The forearm of a robot turns on a hollow shaft in two angular contact bearings, and their preload must be set at fitting. This piece lies on the shaft's 70 mm journal, between the inner ring of a 70 × 100 × 16 bearing and the hub of a gear that is screwed to the shaft's end. The hub is 79 mm outside and the inner ring about 79.6 mm. The gap is nominally 1 mm and differs from arm to arm. Up to about 5 kN passes along the shaft, in oil. One is fitted per arm, 40 a year.

The gap is the sum of several machined lengths, so no fixed spacer would give the right preload. A flat ring is ground to what the fitter measures.

The ring is 79 mm outside, like the hub, and so touches only the bearing's inner ring, never the cage or balls. Its bore is 70.2 mm, which slides over the journal by hand but keeps the ring central. That leaves an annulus 4.4 mm wide, of about 1030 mm², and 5 kN over it is 5 MPa. Mild steel carries that without setting, so hardening would add nothing.

The blank is laser cut from S235 and then ground on its faces. Parallel faces matter more than the diameters, since a wedge would tilt the bearing ring. The 1 mm thickness is nominal only. Oil protects it, so it has no coating.

The model, in build123d:

```python
"""J4 bearing shim."""

from collections import defaultdict, namedtuple
from build123d import *

SHIM = 1  # nominal: shims and bearing spacers are ground to what is measured at fitting
Disc = namedtuple("Disc", "d x y", defaults=(0, 0))


def outline_of(*outlines):
    """The sketch of discs and patches together."""
    alike = defaultdict(list)
    for o in outlines:
        if isinstance(o, Disc):
            alike[o.d, 0, 0].append((o.x, o.y))
        else:
            alike[o.x1 - o.x0, o.y1 - o.y0, o.r].append(((o.x0 + o.x1) / 2, (o.y0 + o.y1) / 2))
    with BuildSketch() as sketch:
        for (w, h, r), middles in alike.items():
            with Locations(middles):
                RectangleRounded(w, h, r) if r else Rectangle(w, h) if h else Circle(w / 2)
    return sketch.sketch


def pad(plane, outline, height, draft=0.0, mode=Mode.ADD):
    """Extrudes a disc, patch or sketch from a plane, in the part being built."""
    sketch = outline_of(outline) if isinstance(outline, tuple) else outline
    extrude(plane * sketch, height, taper=draft, mode=mode)


J4_BEARING = (70, 100, 16)
bore = J4_BEARING[0] + 0.2
outside = 79
width = SHIM

with BuildPart() as part:
    pad(Plane.XY, Disc(outside), width)
    if bore:
        pad(Plane.XY, Disc(bore), width, mode=Mode.SUBTRACT)

result = part.part
```
